- Sets where an air motor's rotor stands between its two end plates. The aim is a gap of 0.04 mm at each end.
- Sits on the rotor's 6 mm rear journal, between the rotor's end face and the inner ring of a 6 × 19 × 6 ball bearing.
- Datum: the rear plate's running face. The bearing's outer ring rests 2 ±0.01 mm behind it. Under preload the inner ring stands 0.04 forward of the outer one.
- Passes through a hole of 8.7 mm in that plate, turning at 22,000 rpm.
- From motor to motor the rotor's place scatters by ±0.06 mm, mostly through the bearing.
- An M5 nut, tightened to 3 Nm, clamps it.
- 400 motors a year, rebuilt by fitters with hand tools.

The nominal length follows from the chain: 2 mm of plate, plus the 0.04 gap, less the 0.04 by which the inner ring comes forward, so 2.00 mm. But a scatter of ±0.06 is larger than the gap itself, and no single length can serve every motor.

Tighter bearings would cost more than a few small rings. I therefore make this one in thirteen lengths, 0.01 apart from 1.94 to 2.06, and pick the right one at assembly with the preload on. A motor outside that range gets one ground to measure.

The outside is 8.5 mm, 0.1 clear of the plate all round, and the bore 6.03 mm. The nut's 3 Nm makes nearly 4 kN on 28 mm², or about 130 MPa, which 42CrMo4 bears easily. The ring is turned, reamed and ground to length.

The model, in OpenSCAD:

```openscad
// Rear rotor spacer, at its nominal length. z runs to the rear from the rotor's end face, 0.04 ahead of the plate's running face.

$fn = 96;

SLIP = 0.03;  // play of a located piece
REAR_BEARING_BORE = 6;  // 626 with shields, a push fit (h6) on its journal
BEARING_SHIFT = 0.04;  // the preload draws the 626's inner ring so far forward, to the end of its play
ROTOR_END_GAP = 0.04;
PLATE_WEB = 2;
REAR_SPACER_D = 8.5;
REAR_SPACER_L = PLATE_WEB + ROTOR_END_GAP - BEARING_SHIFT;

eps = 0.01;

module make_ring(outside, inside, length) {
    difference() {
        cylinder(d = outside, h = length);
        translate([0, 0, -eps])
            cylinder(d = inside, h = length + 2 * eps);
    }
}

make_ring(REAR_SPACER_D, REAR_BEARING_BORE + SLIP, REAR_SPACER_L);
```
